- Links the piston of an air cylinder to a pulley block. It only pulls: 4.9 kN at most.
- Datum: outer face of the cylinder's front cap.
- Guide bush of 25.06 mm bore and a PTFE seal for 25 mm, both in that cap. Stroke 400 mm.
- Piston: socket 25.04 mm, 10 deep, with its floor 468 mm behind the datum at the rear end of the stroke. An M12 screw comes through it.
- Pulley block: the same socket and screw. At that end of the stroke its face must stand 18 to 28 mm in front of the datum.
- Clean, oil-free air; long seal life wanted.
- 20 per year.

Seal life asks for a hard, smooth surface, and 25 mm ground and chromed shaft is sold with one. Buying it leaves only the ends to work: faced, chamfered 1 mm and tapped on the lathe.

The length is 498 mm. From the piston's socket floor it reaches 498 − 468 = 30 mm past the cap. The block's socket takes 10 mm of that, so its face stands 20 mm out, inside the range.

Both ends have M12 threads 32 mm deep. At full pull the screw sees 4,890 N / 84 mm² = 58 MPa. The sockets centre the rod and the screws only clamp, so the full 25 mm diameter runs from end to end, and the bush and seal slide on over a plain chamfer.

The model, in build123d:

```python
"""Piston rod, along z from its end in the piston's socket; at the rear end of the stroke the cap's outer face lies at z = 468."""

from build123d import *

Z = Vector(0, 0, 1)
UP = (Align.CENTER, Align.CENTER, Align.MIN)
PITCH = {3: 0.5, 4: 0.7, 5: 0.8, 6: 1, 8: 1.25, 10: 1.5, 12: 1.75, 16: 2, 20: 2.5}  # ISO 261 coarse threads
TAP_DRILL = {3: 2.5, 4: 3.3, 5: 4.2, 6: 5, 8: 6.8, 10: 8.5, 12: 10.2, 16: 14, 20: 17.5}


def drilled(at, along, d, depth, **more):
    return dict(at=tuple(at), along=tuple(along), d=d, depth=depth, **more)


def tapped(at, along, m, thread):
    """A blind tapped hole, drilled three pitches deeper than its thread."""
    return drilled(at, along, TAP_DRILL[m], thread + 3 * PITCH[m], tap=m, tap_depth=thread)


LEAD = 1
ROD_D = 25
ROD_L = 498
ROD_HOLES = [tapped((0, 0, z), way, 12, 32) for z, way in ((0, Z), (ROD_L, -Z))]


def drill(holes):
    """Drills, reams, taps and countersinks the piece in hand; a hole's depth is that of its full diameter."""
    for h in holes:
        with Locations(Plane(h["at"], z_dir=h["along"])):
            Cylinder(h.get("ream", h["d"]) / 2, h["depth"], align=UP, mode=Mode.SUBTRACT)
            with Locations((0, 0, h["depth"])):
                Cone(h["d"] / 2, 0, 0.3 * h["d"], align=UP, mode=Mode.SUBTRACT)
            if "tap" in h:
                Cylinder(h["tap"] / 2, h["tap_depth"], align=UP, mode=Mode.SUBTRACT)
            if "countersink" in h:
                Cone(h["countersink"] / 2, 0, h["countersink"] / 2, align=UP, mode=Mode.SUBTRACT)


with BuildPart() as rod:
    Cylinder(ROD_D / 2, ROD_L, align=UP)
    chamfer(rod.edges().filter_by(GeomType.CIRCLE), LEAD)
    drill(ROD_HOLES)

result = rod.part
```
